- A short upright shaft in a right-angle tool drive. It takes torque from a spur gear and passes it to a bevel gear on the spindle, 1:1.
- Datum: the point where its axis crosses the spindle's at 90 degrees. Heights count up from there.
- Mating bevel gear: module 2, 21 teeth, 30 degree right-hand spiral, 25 degree pressure angle, teeth from 14 mm to 22 mm along its axis.
- Its only bearing: double-row angular-contact, 25 x 47 x 16, underside at 22.5 mm.
- Spur gear: stands on the bearing's inner ring at 38.5 mm. Its hub is 13 mm long with a hexagon hole 14 mm across flats. A washer and M5 screw above it must clamp gear and ring together.
- Load: 30 Nm peak up to 1,300 rpm, falling to 6 Nm at 6,000 rpm, in grease. Tooth forces 1,700 N at the bevel, 2,000 N at the spur gear.
- Room below the bearing: a 44 mm hole.
- 300 a year.

With a single bearing, both gears should sit close to it. I cut the bevel teeth into the shaft itself, which leaves the middle of their face 12.5 mm from the bearing's middle.

The steel is 16MnCr5, for hard teeth on a tough core. The shaft is turned, its teeth are five-axis milled, and after carburising the seats are ground and the teeth lapped with their mate. The blank is 43.6 mm across, 0.2 mm clear of the hole all round.

A 31 mm shoulder carries the bearing. The 25 mm journal ends 1 mm short of the ring's top and the hexagon 1 mm short of the gear's hub, so the screw always clamps ring and gear, never the shaft's own steps.

The hexagon replaces a key. A round-ended 5 mm key 12 mm long has 7 mm of straight flank, and at a radius of 7.9 mm would bear 30,000 / 7.9 / (7 x 2), about 270 MPa. Taken as a 14 mm round bar, the hexagon sees 16 x 30,000 / (3.14 x 14³), about 56 MPa of nominal shear. The M5 thread in its end stays soft.

The model, in CadQuery:

```python
"""Pinion shaft."""

import cadquery as cq
from math import acos, asin, atan, cos, log, pi, radians, sin, tan

PLAY = 0.02
TIGHT = 0.01
EDGE = 0.5
LEAD, LEAD_D = 0.7, 0.8  # 30 degree lead-in for bearings and seals: its length, and what it takes of the diameter
POINT = 0.18
NOSE_BEARING = (25, 42, 12, 12, 9)
PINION_BEARING = (25, 47, 16)
JOURNAL = NOSE_BEARING[0] + TIGHT
DRAW = 1  # a shaft ends so far short of what is clamped on it
PRESSURE_ANGLE, BACKLASH, CROWNING = 25, 0.06, 0.015
SPUR_TEETH = 20
SPUR_W = 17
SPUR_HEX = 14
SPUR_SEAT_D = 15.8
SPUR_PHASE = 90 / SPUR_TEETH
WASHER_T = 4
SPUR_SEAT_L = SPUR_W - WASHER_T - DRAW
BEVEL_M = 2
BEVEL_TEETH = 21
SPIRAL = 30
TOE = 14
HEEL = 22
BEVEL_BLANK = [(32, TOE), (43.6, 19.1), (43.6, 20.2), (40, HEEL)]
PINION_SEAT, PINION_SHOULDER_D = HEEL + EDGE, 31
SPUR_AT = PINION_SEAT + PINION_BEARING[2]
PINION_HEX = (SPUR_AT - DRAW, SPUR_AT + SPUR_SEAT_L)
PINION_HOLE = (4.2, 10, 5, 8.5)  # core diameter and depth, thread diameter and depth


def spun(*points):
    """Revolves an outline of (diameter, z) about the z axis."""
    return (
        cq.Workplane("XZ")
        .polyline([(d / 2, z) for d, z in points])
        .close()
        .revolve(360, (0, 0), (0, 1))
    )


def drill(top):
    """The threaded hole, with its point, sunk from a height."""
    d, depth, thread_d, thread_depth = PINION_HOLE
    return spun((0, top), (thread_d, top), (thread_d, top - thread_depth), (d, top - thread_depth),
                (d, top - depth), (0, top - depth - POINT * d))


def hex_seat(flats, start, end):
    """The waste around six flats on a round seat."""
    return (
        cq.Workplane("XY", origin=(0, 0, start))
        .circle(flats)
        .polygon(6, (flats - PLAY) / cos(pi / 6))
        .extrude(end - start)
    )


def bevel_gaps(hand, first=0):
    pitch = radians(45)
    cone = BEVEL_M * BEVEL_TEETH / 2 / sin(pitch)
    base, root = asin(sin(pitch) * cos(radians(PRESSURE_ANGLE))), pitch - atan(1.25 * BEVEL_M / cone)
    half_face = (cone - TOE / cos(pitch)) / 2

    def involute(polar):
        return acos(cos(polar) / cos(base)) / sin(base) - acos(tan(base) / tan(polar))

    def point(z, polar, side):
        reach, r = z / cos(polar), z * tan(polar)
        relief = CROWNING * ((cone - reach) / half_face - 1) ** 2 / r
        half = (pi + BACKLASH / BEVEL_M) / 2 / BEVEL_TEETH + involute(polar) - involute(pitch) + relief
        turn = side * half + hand * tan(radians(SPIRAL)) / sin(pitch) * log(reach / cone)
        return r * cos(turn), r * sin(turn)

    sections = []
    for z in range(TOE - 1, HEEL + 2, 2):
        low, high = [[point(z, pitch + radians(a), side) for a in (-4, -3, -1.5, 0, 2, 4.5)] for side in (-1, 1)]
        sections.append(
            cq.Workplane("XY", origin=(0, 0, z))
            .moveTo(*low[0])
            .spline(low[1:], includeCurrent=True)
            .lineTo(*high[-1])
            .spline(high[-2::-1], includeCurrent=True)
            .threePointArc(point(z, root, 0), low[0])
            .close()
            .val()
        )
    gap = cq.Solid.makeLoft(sections)
    return cq.Workplane("XY").polarArray(0, first, 360, BEVEL_TEETH).eachpoint(lambda loc: gap.moved(loc))


start, end = PINION_HEX
shaft = spun((0, TOE), *BEVEL_BLANK, (PINION_SHOULDER_D, HEEL), (PINION_SHOULDER_D, PINION_SEAT), (JOURNAL, PINION_SEAT),
             (JOURNAL, start - LEAD), (JOURNAL - LEAD_D, start), (SPUR_SEAT_D, start), (SPUR_SEAT_D, end), (0, end))
shaft = shaft.cut(bevel_gaps(-1, -2 * SPUR_PHASE))
shaft = shaft.cut(hex_seat(SPUR_HEX, start, end))
shaft = shaft.cut(drill(end))

result = shaft
```
